- Closes a robot's hollow head from below and carries the servo that turns it 90° each way.
- Datum: neck axis, in the head's underside; x left, y back, z up, in mm.
- Helmet opening: radius 24.4 about y −1, 43.6 wide in front, ending at y −21. Its two screw bosses start at z 1.2, at x ±20, y −1, for 2 mm tapping screws.
- Servo: shaft down on the datum axis, base at z 28.2. Case y −6 to 16.8, 12.2 wide, its lower face at z 5.2; an 11.8 gear boss and a 5.6 one, 6.8 behind it, reach z −0.3. Tabs' lower faces at z 7.2, holes at y −8.35 and 19.15.
- The servo's lead leaves the case's front at z 25.2, over the front tab, and must get out below.
- The torso's top lies at z −4.3.
- Load: a head of about 40 g, and 0.21 N m at stall.
- 50 needed a year.

The servo's tabs set the height: a raised seat 7.2 mm thick carries them, and the rest is a 1.2 mm plate with 0.2 mm of play in the helmet's opening. In PLA it prints underside down as one flat piece. The case sinks into the seat with 0.2 mm a side and 0.3 mm under it, so that it rests on its tabs, and the two gear bosses pass through bores.

The rear tab takes a tapping screw from above, in a 1.6 mm pilot hole. At the front the lead is in the screwdriver's way, so that screw, an M2 × 10, comes from below through a 2.4 mm hole and tightens in a square M2 nut on top of the tab, which the case's end keeps from turning. Its head lies in a counterbore 1.4 mm deep, well clear of the torso. A 4.4 × 8.8 mm opening beside the seat lets the lead out, and two 2.4 mm holes take the helmet's screws.

The model, in FreeCAD:

```python
"""Head base."""

import math

import FreeCAD as App
import Part
from FreeCAD import Vector

SERVO_NEAR, SERVO_FAR, SERVO_WIDE = -6, 16.8, 12.2
SERVO_TOP = 23
BOSS_TOP = 28.5
BOSS_D, IDLER_BOSS_D, IDLER_BOSS_X = 11.8, 5.6, 6.8
TAB_TOP = 21
TAB_HOLE_OUT = 2.35
TAB_HOLES = (SERVO_NEAR - TAB_HOLE_OUT, SERVO_FAR + TAB_HOLE_OUT)
HORN_TOP = 33.3
FIT = 0.2
PILOT_D = 1.6
CLEAR_D = 2.4
ACCESS_SLOT = 3
HEAD_BORE_D = 4.6
BOSS_ROOM = 0.3
END_WALL = 5.3
LEAD_WAY = 4.4
SKIN = 1.2  # walls that carry little
HEAD_Z = 94.3
TORSO_TOP = 90
NECK_POCKET = 0.8
HELMET_Y = -1
FACE_Y = -27
FACE_WIDE = 46
EYE_SUNK = 4.8
HELMET_WALL = SKIN
ROOM_R = 24.4
ROOM_FRONT = FACE_Y + EYE_SUNK + HELMET_WALL
HEAD_PLATE = SKIN
HEAD_SCREW_X = 20
HEAD_LEAD_AT = (-10.5, 14)
NECK_BOLT_SUNK = 1.4
NECK_BASE = TORSO_TOP - NECK_POCKET + HORN_TOP - HEAD_Z


def block(xs, ys, zs):
    """A box between two values on each axis."""
    return Part.makeBox(*(abs(b - a) for a, b in (xs, ys, zs)), Vector(min(xs), min(ys), min(zs)))


def rod(d, z0, z1, x=0, y=0):
    return Part.makeCylinder(d / 2, abs(z1 - z0), Vector(x, y, min(z0, z1)))


def room_outline(shrink=0.0):
    """The helmet's opening, which the head's base closes."""
    r = ROOM_R - shrink
    x = FACE_WIDE / 2 - HELMET_WALL - shrink
    y = HELMET_Y - math.sqrt(r**2 - x**2)
    front = ROOM_FRONT + shrink
    right, left = Vector(x, y, 0), Vector(-x, y, 0)
    arc = Part.Arc(right, Vector(0, HELMET_Y + r, 0), left).toShape()
    sides = Part.makePolygon([left, Vector(-x, front, 0), Vector(x, front, 0), right])
    return Part.Face(Part.Wire([arc] + sides.Edges))


def make_head_base():
    """Closes the helmet and carries the neck servo, shaft down."""
    half = SERVO_WIDE / 2 + FIT
    top = NECK_BASE - TAB_TOP
    outline = room_outline(FIT)
    plate = outline.extrude(Vector(0, 0, HEAD_PLATE))

    mount = block((-half - 2, half + 2), (SERVO_NEAR - END_WALL, SERVO_FAR + END_WALL), (0, top))
    corners = [e for e in mount.Edges if e.BoundBox.ZLength > top / 2]
    mount = mount.makeFillet(3, corners)
    mount = mount.common(outline.extrude(Vector(0, 0, top)))
    base = plate.fuse(mount).removeSplitter()

    servo_end = NECK_BASE - SERVO_TOP
    boss_end = NECK_BASE - BOSS_TOP
    cuts = [
        block((-half, half), (SERVO_NEAR - FIT, SERVO_FAR + FIT), (servo_end - BOSS_ROOM, NECK_BASE)),
        rod(BOSS_D + 2 * BOSS_ROOM, boss_end, servo_end),
        rod(IDLER_BOSS_D + 2 * BOSS_ROOM, boss_end, servo_end, 0, IDLER_BOSS_X),
        rod(PILOT_D, -1, top + 1, 0, TAB_HOLES[1]),
        rod(CLEAR_D, -1, top + 1, 0, TAB_HOLES[0]),
        rod(HEAD_BORE_D, 0, NECK_BOLT_SUNK, 0, TAB_HOLES[0]),
        block((-ACCESS_SLOT / 2, ACCESS_SLOT / 2), (TAB_HOLES[0], 0), (0, NECK_BOLT_SUNK)),
    ]
    for side in (1, -1):
        cuts.append(rod(CLEAR_D, -1, top + 1, side * HEAD_SCREW_X, HELMET_Y))
    x, y = HEAD_LEAD_AT
    cuts.append(block((x - LEAD_WAY / 2, x + LEAD_WAY / 2), (y - LEAD_WAY, y + LEAD_WAY), (-HEAD_PLATE, 1.5 * HEAD_PLATE)))
    for tool in cuts:
        base = base.cut(tool)
    return base.removeSplitter()


result = make_head_base()
Part.show(result)
```
